A tracked robot tilts its flippers through a worm gearbox that stands on the hull floor. This part steadies the gearbox's top against both side walls.

- Walls: inner faces 250 mm apart, each 10 mm thick. Each has two holes for countersunk M4 screws, 9 mm either side of the gearbox's centre line and 4 mm above its top face.
- Gearbox top: flat, 44 mm wide along the hull, and from 7 to 61 mm off the hull's middle plane. It has four M5 threads, ±14 mm along the hull, at 25 and 47 mm from the middle plane.
- The deck's underside is 12 mm above that face; screw heads must stay below it.
- Load: 400 N m at worst, about the cross-hull axis. The floor takes the other half of the couple, 155 mm lower.
- Dry, inside the hull. Four a year. Mass matters.

The couple puts 400 / 0.155 = 2.6 kN on this part, along the hull and 36 mm off the middle. It acts as a beam lying flat, so width counts more than thickness. I make it 44 mm wide, like the gearbox, and 8 mm thick, which leaves 4 mm under the deck for button heads.

It is milled from 6061 plate. Three pockets leave a 2 mm web and 6 mm rims, because the rims do the bending work. At the edge of the longest pocket the moment is about 122 N m and the stress 66 MPa, far below yield. The stretch over the gearbox stays solid for the four M5 screws.

The ends stay solid for 19 mm, to hold two M4 threads each, 11.5 mm deep and at mid-thickness, which meets the wall holes. They are tapped in a jig.

The part in CadQuery (millimetres):

```python
"""Tilt brace. From wall to wall over a flipper gearbox: with the floor it takes the torque as two forces 155 apart. It lies flat, with y across the hull."""

import cadquery as cq

THREAD_PITCH = {2: 0.4, 2.5: 0.45, 3: 0.5, 4: 0.7, 5: 0.8, 6: 1}
CLEARANCE_D = {2: 2.4, 2.5: 2.9, 3: 3.4, 4: 4.5, 5: 5.5, 6: 6.6}
WALL_IN = 125
TILT_PLANE = -30
BRACE_Y, BRACE_W, BRACE_END_SCREWS_X, BRACE_SCREWS = (64, 72), 44, (-9, 9), ((-14, -17), (14, -17), (-14, 5), (14, 5))


def tapped(size, depth):
    """A tapped blind hole along +y from the origin, with its drilled core and tip."""
    r, core = size / 2, (size - THREAD_PITCH[size]) / 2
    drilled = depth + 2 * THREAD_PITCH[size]
    return (
        cq.Workplane("XY")
        .polyline([(0, 0), (r, 0), (r, depth), (core, depth), (core, drilled), (0, drilled + 0.6 * core)])
        .close()
        .revolve(360, (0, 0), (0, 1))
    )


thickness = BRACE_Y[1] - BRACE_Y[0]
brace = cq.Workplane("XY").box(BRACE_W, 2 * WALL_IN, thickness, centered=(True, True, False))

for y in ((-106, -58), (-50, 8), (64, 106)):
    pocket = (
        cq.Workplane("XY", origin=(0, sum(y) / 2, 2))
        .rect(BRACE_W - 12, y[1] - y[0])
        .extrude(thickness - 2)
        .edges("|Z")
        .fillet(7)
    )
    brace = brace.cut(pocket)

brace = (
    brace.faces(">Z")
    .workplane(origin=(0, 0, thickness))
    .pushPoints([(x, -TILT_PLANE - z) for x, z in BRACE_SCREWS])
    .hole(CLEARANCE_D[5])
)

for x in BRACE_END_SCREWS_X:
    end_hole = tapped(4, 11.5).translate((x, -WALL_IN, thickness / 2))
    brace = brace.cut(end_hole).cut(end_hole.mirror("XZ"))

result = brace
```
